- Seals the lid of a small electronics box beside a robot's arm against drips and dust.
- Box and lid are printed nylon. The box's rim is 90 × 105 outside, with corners of radius 4, and 3 wide.
- With the lid screwed down on its stops, 1.4 remains between rim and lid.
- The stops are posts of 4.8 diameter inside the rim, centred 39.5 and 47 from the box's middle. Nothing may lie on them. The lid's four screws, 2.9 in holes of 3.4, go down into them.
- The lid comes off for service, and the seal should stay on it.
- 5 to 40 °C, damp. 40 a year.

A printed rim and lid are never quite flat, so the seal has to be soft. Closed-cell EPDM foam takes up the unevenness and doesn't soak up water. Self-adhesive sheet keeps it on the lid.

I choose 2 mm, which the gap of 1.4 squeezes by 0.6, or 30%. The lid's stops set that squeeze, so the screws can't crush it. But the screws pass through the lid inside the rim, and a plain ring would leave their four holes open to water. So the gasket has an ear in each corner, which closes round the stop. In the box each stop rises from a shoulder of 9 diameter, level with the rim, so the ear is squeezed by the same 0.6. Water that creeps past a screw's head is held within the ear, as the screw's hole in the stop is blind.

The ring copies the rim, 90 × 105 outside and 84 × 99 inside. Each ear fills 7.5 × 7.5 of a corner inside that, and the window's corners beside it have a radius of 2. A window that only followed the rim would clear the stop posts by 0.1, and foam that is stuck on by hand strays further than that and can lie on a stop. So each ear has a hole of 6 diameter about its post's centre. That gives 0.6 of clearance, and leaves the ring 2.5 wide there. Between the hole and the shoulder's edge the ear seals over a width of 1.5, and still over 0.9 where the foam has strayed by the whole 0.6. At forty a year it is cut by laser, with no punch to pay for.

CAD program (OpenSCAD, mm):

```openscad
// Lid gasket. Stuck under the lid; the box's rim sinks into it.

$fn = 96;

SIDES = [1, -1];

ARM_BOX = [90, 105, 74];
ARM_BOX_WALL = 3;
LID_GASKET_T = 2;
LID_SCREWS = [for (s = SIDES, t = SIDES) [s * 39.5, t * 47]]; // each goes into a stop of 4.8 diameter
STOP_HOLE = 6; // the hole that clears a stop
EAR = 5;       // how far its ear reaches inward from the stop's middle

w = ARM_BOX[0] / 2;
h = ARM_BOX[1] / 2;
t = ARM_BOX_WALL;
x = LID_SCREWS[0][0];
y = LID_SCREWS[0][1];

module rectangle(u0, u1, v0, v1, radius) {
    translate([u0 + radius, v0 + radius])
        offset(r = radius)
            square([u1 - u0 - 2 * radius, v1 - v0 - 2 * radius]);
}

linear_extrude(height = LID_GASKET_T)
    difference() {
        rectangle(-w, w, -h, h, 4);

        for (p = LID_SCREWS)
            translate(p)
                circle(d = STOP_HOLE);

        // they cross, and leave an ear in each corner
        rectangle(t - w, w - t, EAR - y, y - EAR, 2);
        rectangle(EAR - x, x - EAR, t - h, h - t, 2);
    }
```
